At each of two joints of a wafer robot's arm, a hub turns on a fixed hollow post and joins the next link above to a belt pulley below. Design the hub; 80 a year. Zero is the face on which the next link sits; measure downward.

- The link has a 62 bore, 2 deep, that fits over you, four M4 screws on a 52 circle, and a 4 mm dowel on the same circle, midway between two of the screws.
- The pulley's face meets you at 34. It has a 41.95 spigot, 1.5 high, and four M4 screws on 52. The middle of its belt runs at 46.5; the smaller of the two joints' pulleys has 25 teeth of 5 mm pitch.
- The post takes two angular contact bearings, 20 x 42 x 12, 25 degrees. A nut on the post, above zero, pushes the upper inner ring down; the post's shoulder, at 32, stops the lower one.

The arm beyond puts 10 N m of tilt on the joint. The belt passes up to 24 N m at peak. There must be no play.

Tilt without play calls for the two bearings back to back, as far apart as the height allows. Of the 34 mm, the bearings take 24 and the pulley's spigot needs 2. The remaining 8 become a shoulder, bored to 37, between the outer rings. With 25 degree contact the effective spread is about 34, so 10 N m loads each bearing by some 290 N. The belt loads them more. On the small pulley's pitch radius of 19.9, 24 N m is a pull of at least 1,200 N, 13 below the lower bearing's effective point. That bearing takes 1,200 x 47 / 34, some 1,700 N, and with the tilt about 2,000 N. A 7004 bears some 6,000 N at rest, so it holds.

The seats are 41.98, a light press for the outer rings. The inner rings stay free on the post, so the nut can set the preload. The lower seat runs on 2 mm past its bearing and centres the pulley.

Outside, 61.95 fits the link's bore. That leaves a wall of 10 with the 52 circle in its middle. Each end has four M4 threads 10 deep, and the upper end a tight hole for the dowel. At 24 N m the screws pass 920 N by friction.

The sleeve is turned from 6061 in two chuckings, then drilled and tapped.

The part in build123d (millimetres):

```python
"""Joint sleeve. Its shoulder spreads the two bearings, back to back; the lock nut preloads their inner rings, which slide on the post.
The brief's zero is at z = 70 here, and z points up: the pulley's face, 34 down, is at z = 36."""

import math
from build123d import *

def polar(r, angle):
    return (r * math.cos(math.radians(angle)), r * math.sin(math.radians(angle)))


def ring(pcd, count, start=0):
    return [polar(pcd / 2, start + 360 * k / count) for k in range(count)]


PITCH = {2.5: 0.45, 3: 0.5, 4: 0.7, 5: 0.8, 6: 1.0, 8: 1.25, 10: 1.5, 12: 1.75, 16: 2.0}
LEAD = 0.5  # lead-in chamfer of bores, spigots and shaft ends
SLIP = 0.05  # clearance of a pilot, taken off the spigot
PRESS = 0.02  # interference of a bored seat or a dowel reamer
TIGHT, EASY = [{d: round(d + more, 2) for d in (3, 4, 5, 6)} for more in (-PRESS, PRESS)]  # a dowel's hole in the piece that holds it, and in the one that comes off
JOINT_BEARING = (20, 42, 12, 27)  # 7004, angular contact
LINK_STEP = 70
SLEEVE_PCD = 52
SLEEVE_D = 62
SLEEVE_LOW = 36
SLEEVE_SCREWS = ring(SLEEVE_PCD, 4, 45)
SLEEVE_DOWEL = ring(SLEEVE_PCD, 1)
CUT = Mode.SUBTRACT
AXES = {"x": Vector(1, 0, 0), "y": Vector(0, 1, 0), "z": Vector(0, 0, 1)}


def across(axis, at):
    return {"x": Plane.YZ.offset(at), "y": Plane.XZ.offset(-at), "z": Plane.XY.offset(at)}[axis]


def raise_from(axis, span, sketch, mode=Mode.ADD):
    extrude(across(axis, min(span)) * sketch, amount=abs(span[1] - span[0]), dir=AXES[axis], mode=mode)


def rods(axis, points, d, span, mode=Mode.ADD):
    with BuildSketch() as sketch:
        with Locations(*points):
            Circle(d / 2)
    raise_from(axis, span, sketch.sketch, mode)


def holes(axis, points, d, span):
    rods(axis, points, d, span, CUT)


def taps(axis, points, m, face, depth):
    """Blind tapped holes; the core hole goes three pitches deeper. depth is signed."""
    holes(axis, points, m, (face, face + depth))
    holes(axis, points, round(m - PITCH[m], 1), (face, face + depth + math.copysign(3 * PITCH[m], depth)))


def turned(profile, mode=Mode.ADD):
    """A body round z from corners (diameter, z) or (diameter, z, chamfer)."""
    with BuildSketch() as sketch:
        Polygon(*[(c[0] / 2, c[1]) for c in profile], align=None)
        for c in profile:
            if len(c) > 2:
                chamfer(sketch.vertices().sort_by_distance((c[0] / 2, c[1], 0))[0], c[2])
    revolve(Plane.XZ * sketch.sketch, Axis.Z, mode=mode)


JOINT_BEARING_Z = (SLEEVE_LOW + 2, LINK_STEP - JOINT_BEARING[2])

seat, shoulder = JOINT_BEARING[1] - PRESS, (JOINT_BEARING_Z[0] + JOINT_BEARING[2], JOINT_BEARING_Z[1])
with BuildPart() as part:
    turned([(seat, SLEEVE_LOW, LEAD), (SLEEVE_D - SLIP, SLEEVE_LOW, LEAD), (SLEEVE_D - SLIP, LINK_STEP, LEAD), (seat, LINK_STEP, LEAD),
            (seat, shoulder[1]), (37, shoulder[1]), (37, shoulder[0]), (seat, shoulder[0])])
    taps("z", SLEEVE_SCREWS, 4, LINK_STEP, -10)
    taps("z", SLEEVE_SCREWS, 4, SLEEVE_LOW, 10)
    holes("z", SLEEVE_DOWEL, TIGHT[4], (LINK_STEP - 9, LINK_STEP))

result = part.part
```
